A display robot's right thigh is covered by two half shells. This is the half facing the other leg. Five a year, for a dry hall.

Datum: the knee axis in the leg's middle plane; x toward the other leg, z up, mm.

- The outer half meets it at x = 0. The seam lies 64 forward and 60 back at z = 56, and 73 and 66 at z = 266. The outer half has a tongue 3 long and 1.35 thick, its outer face 1.65 under the skin.
- Two M4 screws from the outer half stand 5 out of the frame: at x = 28.5, y = 0, z = 87, and at x = 36, 7 forward, z = 250.
- A knee barrel of radius 68 on the datum axis is glued in below.
- A separately painted hip cover is glued on at z = 308. Its edge is hollowed inside for 3, leaving 1.35.
- From z = 291 the thigh passes a pelvis opening whose edge is at x = 69.
- It carries only itself and these covers.

Five a year pay for no mould, and the shell needs posts inside, so it is printed in PA12, then filled and painted. The wall is 3 mm.

Two 14 mm posts reach in from the wall to the frame faces at 28.5 and 36. Each has a 5 mm hole, 8 deep, for a 6 mm threaded insert, so the screws clamp both halves on the frame and no head shows on this side.

Along the seam the inner part of the wall is cut back for 3 mm. The remaining 1.35 mm lip covers the other half's tongue with 0.3 of play. At the top the order is reversed: a 1.35 mm tongue rises 3 mm into the hip cover, which gives the glue a lap and the two colours a clean line.

The lower edge is cut to the knee barrel with 0.1 for glue. The half width is about 65.5 at the pelvis opening, which leaves some 3.5 mm.

The model, in FreeCAD:

```python
"""Thigh shell inner.

z = 0 is under the foot, and -y is forward. The brief's datum, the knee axis, lies at y = 2, z = 414 here.
"""

import math
import FreeCAD as App
import Part
from FreeCAD import Vector

X = Vector(1, 0, 0)
LEG_T = 5
KNEE = (2, 414)
KNEE_W = 23.5
HIP_W = 31
THIGH_POSTS = [(2, 501, KNEE_W + LEG_T), (-5, 664, HIP_W + LEG_T)]
WALL = 3
BOND = 0.1
POST_D = 14
INSERT_D = 5
INSERT_L = 6
LAP, LAP_PLAY = 3, 0.3  # at each seam the inner half of one wall laps under the outer half of the other
THIGH_ROWS = [(420, 56, -58, 60, 2.2), (470, 58, -62, 62, 2.2), (590, 64, -69, 68, 2.2), (680, 66, -71, 68, 2.2), (715, 65, -69, 64, 2.4), (738, 59, -63, 53, 3), (752, 50, -56, 42, 3.6)]
HIP_COVER_Z = 722
KNEE_COVER = [(68, 54, 22), (40, 70, 60), (0, 73)]  # radius, half length, rounding


def outline(*corners):
    """A flat face through corners (u, v) or (u, v, radius)."""
    points, bends = [Vector(c[0], c[1], 0) for c in corners], []
    for k, (corner, p) in enumerate(zip(corners, points)):
        back = (points[k - 1] - p).normalize()
        on = (points[(k + 1) % len(points)] - p).normalize()
        half, r = math.acos(back.dot(on)) / 2, corner[2] if len(corner) > 2 else 0
        if r:
            reach = r / math.tan(half)
            middle = p + (back + on).normalize() * (r / math.sin(half) - r)
            bends.append((p + back * reach, middle, p + on * reach))
        else:
            bends.append((p,))
    edges = []
    for bend, following in zip(bends, bends[1:] + bends[:1]):
        if len(bend) == 3:
            edges.append(Part.Arc(*bend).toShape())
        if (following[0] - bend[-1]).Length > 1e-6:
            edges.append(Part.LineSegment(bend[-1], following[0]).toShape())
    return Part.Face(Part.Wire(edges))


def spline(points, ways):
    """A cubic curve that passes points at the parameters 0, 1, 2 and so on, with the derivatives ways at its ends."""
    first, last = points[0] + ways[0] * (1 / 3), points[-1] - ways[1] * (1 / 3)
    inner = [p * 6 for p in points[1:-1]]
    inner[0] = inner[0] - first * 1.5
    inner[-1] = inner[-1] - last * 1.5
    diagonal = [3.5] + [4.0] * (len(inner) - 2) + [3.5]
    for k in range(1, len(inner)):
        f = 1 / diagonal[k - 1]
        diagonal[k] -= f
        inner[k] = inner[k] - inner[k - 1] * f
    inner[-1] = inner[-1] * (1 / diagonal[-1])
    for k in reversed(range(len(inner) - 1)):
        inner[k] = (inner[k] - inner[k + 1]) * (1 / diagonal[k])
    curve = Part.BSplineCurve()
    curve.buildFromPolesMultsKnots(
        [points[0], first, *inner, last, points[-1]],
        [4] + [1] * len(inner) + [4],
        [float(k) for k in range(len(points))],
        False,
        3,
    )
    return curve.toShape()


def section(z, w, front, back, n):
    """A superellipse across Z."""
    mid, edges = (front + back) / 2, []
    turns = [k * math.pi / 400 for k in range(401)]
    rise = [abs(math.sin(t)) ** (2 / n) if 0 < k < 400 else 0 for k, t in enumerate(turns)]
    for high in (back - mid, front - mid):
        fine = [Vector(w * math.copysign(abs(math.cos(t)) ** (2 / n), math.cos(t)), mid + high * r, z) for t, r in zip(turns, rise)]
        run = [0]
        for a, b in zip(fine, fine[1:]):
            run.append(run[-1] + (b - a).Length)
        points = [fine[0]]
        for k in range(1, 12):
            s = run[-1] * k / 12
            i = max(j for j, d in enumerate(run) if d <= s)
            points.append(fine[i] + (fine[i + 1] - fine[i]) * ((s - run[i]) / (run[i + 1] - run[i])))
        points.append(fine[-1])
        ways = [Vector(0, math.copysign(run[-1] / 12, way * high), 0) for way in (1, -1)]
        edges.append(spline(points, ways))
    return Part.Wire(edges)


def even(rows):
    """Rows at even steps, on curves that pass through the given ones and never overshoot them."""
    steps = [math.hypot(b[0] - a[0], max(abs(v - u) for u, v in zip(a[1:4], b[1:4]))) for a, b in zip(rows, rows[1:])]
    rates = [[(v - u) / h for u, v in zip(a, b)] for a, b, h in zip(rows, rows[1:], steps)]
    slopes = [rates[0], *([2 * p * q / (p + q) if p * q > 0 else 0 for p, q in zip(a, b)] for a, b in zip(rates, rates[1:])), rates[-1]]
    out, count = [], min(max(round(sum(steps) / 12), 12), 40)
    for i in range(count):
        s, k = i * sum(steps) / (count - 1), 0
        while k < len(steps) - 1 and s > steps[k]:
            s, k = s - steps[k], k + 1
        t, h = s / steps[k], steps[k]
        out.append([(1 + 2 * t) * (1 - t) ** 2 * a + t * (1 - t) ** 2 * h * p + t * t * (3 - 2 * t) * b + t * t * (t - 1) * h * q for a, b, p, q in zip(rows[k], rows[k + 1], slopes[k], slopes[k + 1])])
    return out


def thigh_form(depth):
    """A smooth solid through rows (z, half width, front, back, fullness). With depth: the room so far under its skin, which runs past the open ends."""
    rows = THIGH_ROWS
    if depth:
        near = [(rows[max(k - 1, 0)], rows[min(k + 1, len(rows) - 1)]) for k in range(len(rows))]
        rows = [
            (r[0], *(r[i] + way * depth * math.hypot(1, (b[i] - a[i]) / (b[0] - a[0])) for i, way in ((1, -1), (2, 1), (3, -1))), r[4])
            for r, (a, b) in zip(rows, near)
        ]
        rows[0] = (rows[0][0] - 1, *rows[0][1:])
        rows[-1] = (rows[-1][0] + 1, *rows[-1][1:])
    return Part.makeLoft([section(*r) for r in even(rows)], True, False, False, 8)


def barrel(profile, centre, grow=0):
    """A joint cover's body about a lateral axis."""
    half = [(c[1] + grow, c[0] + grow * bool(c[0]), *(r + grow for r in c[2:])) for c in profile]
    face = outline(*half, *((-c[0], *c[1:]) for c in reversed(half)))
    return face.revolve(Vector(0, 0, 0), X, 360).translated(Vector(0, *centre))


# the room in the shell, less the posts that reach in from its side to the frame
room = thigh_form(WALL)
for y, z, w in THIGH_POSTS:
    room = room.cut(Part.makeCylinder(POST_D / 2, 90, Vector(w, y, z), X))

shell = thigh_form(0).cut(room).cut(barrel(KNEE_COVER, KNEE, BOND))

# the inner half, up to the end of the tongue under the hip cover
shell = shell.common(Part.makeBox(200, 400, HIP_COVER_Z + LAP - 300, Vector(0, -200, 300)))

# room for the outer half's tongue
rebate = Part.makeBox(LAP + 1, 400, 500, Vector(-1, -200, 300)).common(thigh_form((WALL - LAP_PLAY) / 2))
shell = shell.cut(rebate)

# the inner half takes the inserts
for y, z, w in THIGH_POSTS:
    shell = shell.cut(Part.makeCylinder(INSERT_D / 2, INSERT_L + 2, Vector(w, y, z), X))

# only the inner half of the wall runs on beyond the hip seam
tongue = Part.makeBox(400, 400, LAP + 1, Vector(-200, -200, HIP_COVER_Z)).cut(thigh_form((WALL + LAP_PLAY) / 2))
shell = shell.cut(tongue)

result = shell
Part.show(result)
```
